The front wall of a table-top controller has an opening for a red LED display and a hole for a lamp. Both need one cover that lets the light through and keeps fingers off the circuit behind.

Measure from a datum on the wall's outer face, on the centreline. The opening is 41.4 × 14 mm, centred 1 mm above the datum. The lamp's hole is 3.6 mm across, 12 mm above it. The display's face is 0.2 mm behind the wall's outer face.

Screw heads 5.6 mm across sit at 20.5 mm to either side, 13.5 mm above the datum, and are in place first. Key holes begin 17.6 mm below it.

Expect fingertip pushes, wiping and dry rooms. The digits must stay legible from 60° off square. The piece must not feed a fire. Yearly need: 2,000.

Clear red polycarbonate film passes the display's light and dims the unlit segments and the parts around them. The V0 grade answers the fire requirement. It sticks to the outside of the wall by its edges, so no frame stands up to hide digits from the side.

At 0.5 mm thick the film gives under a fingertip, but only by 0.2 mm before it rests on the display.

The shape is a stepped T. The wide part, 46.4 × 19 mm, laps the opening by 2.5 mm all round for the adhesive. A full-width rectangle up to the lamp would run into the screw heads, so the upper part narrows to 24 mm between them and laps the lamp's hole by at least 2.5 mm. The wide part ends only 0.2 mm below the heads, so it must be placed with care.

A steel-rule die cuts the outline, with 1.5 mm radii at every corner, inside and out.

The model, in FreeCAD:

```python
"""Window."""

import FreeCAD as App
import Part
from FreeCAD import Vector

DISPLAY_Y = 1
LAMP_Y = 12
LAMP_HOLE = 3.6
DISPLAY_W = 40.2
DISPLAY_H = 12.8
OPENING_W, OPENING_H, WINDOW_LAP, WINDOW_T = DISPLAY_W + 1.2, DISPLAY_H + 1.2, 2.5, 0.5

tab_w, tab_h = 24, LAMP_HOLE + 2 * WINDOW_LAP
lamp_tab = Part.makeBox(tab_w, tab_h, WINDOW_T, Vector(-tab_w / 2, LAMP_Y - tab_h / 2, 0))

window_w, window_h = OPENING_W + 2 * WINDOW_LAP, OPENING_H + 2 * WINDOW_LAP
window = Part.makeBox(
    window_w, window_h, WINDOW_T, Vector(-window_w / 2, DISPLAY_Y - window_h / 2, 0)
)
window = window.fuse(lamp_tab).removeSplitter().Solids[0]
upright_edges = [e for e in window.Edges if e.BoundBox.ZLength > WINDOW_T / 2]
window = window.makeFillet(1.5, upright_edges)

result = window
Part.show(result)
```
